A gas detector has to stand above the wet roof of a firefighting robot. Design its support.

- The roof is 2 mm steel sheet with a 20.5 mm hole. A fitter can reach beneath it.
- The detector weighs 0.26 kg, is 45 mm across, and has an M20 x 1.5 stem 12 long.
- Its seat should be 110 to 140 above the roof.
- A 5 mm cable runs from the stem down into the deck, out of the spray.
- Expect shocks of 5 g in any direction, hose water, and heat.
- 100 are needed a year.

At 100 a year a turned bar beats anything that needs a mould or a weld. I use 6061, because it resists water and keeps weight off the thin roof: 0.5 kg at 45 mm across and 126 high. The diameter matches the detector, so there is no ledge for water to lie on.

The lower end is an M20 x 1.5 stud that passes the roof and takes a thin nut below. Its relief, 17.6 across, spans the sheet, so the broad shoulder pulls down flat. A 5 g side shock on post and detector gives 3.5 N m at that neck, or about 7 MPa.

The top has the same thread, 15 deep for the 12 mm stem. A 10 mm bore right through carries the cable inside. I leave the rest solid, since boring it out would save little and take another operation.

CAD program (FreeCAD, mm):

```python
"""Detector post."""

import FreeCAD as App
import Part
from FreeCAD import Vector

DETECTOR_POST_H = 126
edge = 0.5

# Half the section of a turned piece, on the XZ plane, as (diameter, z).
outside = [
    (20 - 2 * edge, -14),
    (20, -14 + edge),
    (20, -3.15),
    (17.6, -3.15),
    (17.6, 0),
    (45 - 2 * edge, 0),
    (45, edge),
    (45, DETECTOR_POST_H - edge),
    (45 - 2 * edge, DETECTOR_POST_H),
]
bore = [
    (10 + 2 * edge, -14),
    (10, -14 + edge),
    (10, DETECTOR_POST_H),
]
points = [Vector(d / 2, 0, z) for d, z in outside + bore[::-1]]
section = Part.Face(Part.makePolygon(points + points[:1]))
post = section.revolve(Vector(0, 0, 0), Vector(0, 0, 1), 360)

# A blind thread's core hole runs on for three pitches.
d, depth, pitch = 20, 15, 1.5
at = Vector(0, 0, DETECTOR_POST_H)
DOWN = Vector(0, 0, -1)
thread = Part.makeCylinder(d / 2, depth + 0.5, at - DOWN * 0.5, DOWN)
core = Part.makeCylinder((d - pitch) / 2, depth + 3 * pitch, at, DOWN)

result = post.cut(thread).cut(core)
Part.show(result)
```
